This shaft joins a motor's rotor to the wave generator of a joint drive. It turns at 3,000 rpm with 0.7 N·m, 1.35 at peak. Yearly need: 400.

Positions run from the wave generator's mounting face, toward the motor:
- Wave generator: from −4 to 0, bore 10, four M3 screws on a 17.5 circle
- Bearing 25 × 37 × 7: 5 to 12, fixes the shaft endways
- Rotor, bore 38, 12 long: 14 to 26, slid on from the wave generator's end
- Bearing 12 × 21 × 5: 29 to 34, pushed toward the datum by a 25 N spring on its outer ring
- Ring magnet, bore 12.05, 1.5 thick: ends at 38

A rod of 3.95 mm, which turns slowly with the joint, runs along the axis and carries a 4 mm magnet, also ending at 38. A sensor beyond reads its field, which the shaft must not disturb. The fixed housing reaches in to 13.2 outside the first bearing and begins again at 29.

The magnet on the axis rules out ordinary steel. 303 stainless is non-magnetic in effect and turns freely, and the loads are small: 1.35 N·m on four screws at 8.75 mm radius is 39 N each.

A 5 mm bore runs right through and leaves 0.5 mm all round the rod's magnet. A 10 mm spigot, 3.5 long, centres the wave generator, and four blind M3 threads take its screws.

Both bearing seats are 0.01 over size for a light press. Behind the large bearing stands a 28 mm shoulder, and before the small one a 14.5 mm shoulder. Each touches only the inner ring. The spring's push passes through both and keeps them free of play.

The rotor seat is 37.95 mm, which leaves room for adhesive. Peak torque shears that bond at only 0.05 MPa. A 41 mm collar, 1.5 thick, stops the rotor at 26 and stays 1.5 clear of the end housing. The small journal runs on to 38 and carries the ring magnet too.

CAD program (build123d, mm):

```python
"""Rotor shaft. Hollow and non-magnetic, for the output encoder's rod and magnet.
The wave generator's mounting face lies at z = 52, and z runs toward the motor."""

import math
from build123d import *

SPLINE_TOP = 52
WAVE_Z = 48
WAVE_PCD = 17.5
MAIN_BEARING, MAIN_BEARING_Z = (25, 37, 7), 57  # 6805
MAIN_BEARING_TOP = MAIN_BEARING_Z + MAIN_BEARING[2]
END_BEARING = (12, 21, 5)
END_BEARING_Z = 81
ROTOR = (38, 51, 12)
ROTOR_Z = 66
MAGNET_TOP = 90
PITCH = {3: 0.5, 4: 0.7, 5: 0.8, 6: 1, 8: 1.25}
TAP_DRILL = {3: 2.5, 4: 3.3, 5: 4.2, 6: 5, 8: 6.8}
BEARING_PRESS = 0.01
GLUE_GAP = 0.05
Z = Vector(0, 0, 1)
CUT = Mode.SUBTRACT
FOOTED = (Align.CENTER, Align.CENTER, Align.MIN)


def ring_of(count, pcd, first=0):
    return [(pcd / 2 * math.cos(a), pcd / 2 * math.sin(a)) for a in (math.radians(first + 360 * k / count) for k in range(count))]


def outline(corners):
    """A sketch through corners (x, y) or (x, y, radius)."""
    with BuildSketch(mode=Mode.PRIVATE) as sketch:
        Polygon(*[c[:2] for c in corners], align=None)
        for c in corners:
            if len(c) == 3 and c[2]:
                fillet(sketch.vertices().sort_by_distance((c[0], c[1], 0))[0], c[2])
    return sketch.sketch


def boss(at, along, d, length, mode=Mode.ADD):
    with Locations(Plane(at, z_dir=along)):
        Cylinder(d / 2, length, align=FOOTED, mode=mode)


def hole(at, along, d, depth):
    boss(at, along, d, depth, CUT)


def tapped(at, along, d, depth):
    """A blind thread, drilled three pitches deeper."""
    hole(at, along, d, depth)
    hole(at, along, TAP_DRILL[d], depth + 3 * PITCH[d])


def chamfered(section):
    """A half section (diameter, z) or (diameter, z, chamfer) as points (r, z)."""
    points, out = [Vector(c[0] / 2, c[1]) for c in section], []
    for k, (c, p) in enumerate(zip(section, points)):
        beside = (points[k - 1], points[(k + 1) % len(points)])
        out += [p + (q - p).normalized() * c[2] for q in beside] if len(c) == 3 else [p]
    return [(p.X, p.Y) for p in out]


def turned(section, mode=Mode.ADD):
    revolve(Plane.XZ * outline(chamfered(section)), Axis.Z, mode=mode)


ROTOR_TOP = ROTOR_Z + ROTOR[2]
MAIN_JOURNAL, END_JOURNAL = MAIN_BEARING[0] + BEARING_PRESS, END_BEARING[0] + BEARING_PRESS
ROTOR_SHAFT = [(5, WAVE_Z + 0.5), (10, WAVE_Z + 0.5, 0.5), (10, SPLINE_TOP), (MAIN_JOURNAL, SPLINE_TOP, 0.5), (MAIN_JOURNAL, MAIN_BEARING_TOP), (28, MAIN_BEARING_TOP),
               (28, ROTOR_Z), (ROTOR[0] - GLUE_GAP, ROTOR_Z, 0.5), (ROTOR[0] - GLUE_GAP, ROTOR_TOP), (41, ROTOR_TOP), (41, ROTOR_TOP + 1.5, 0.3), (14.5, ROTOR_TOP + 1.5),
               (14.5, END_BEARING_Z), (END_JOURNAL, END_BEARING_Z), (END_JOURNAL, MAGNET_TOP, 0.5), (5, MAGNET_TOP)]

with BuildPart() as part:
    turned(ROTOR_SHAFT)
    for x, y in ring_of(4, WAVE_PCD):
        tapped((x, y, SPLINE_TOP), Z, 3, 7.5)

result = part.part
```
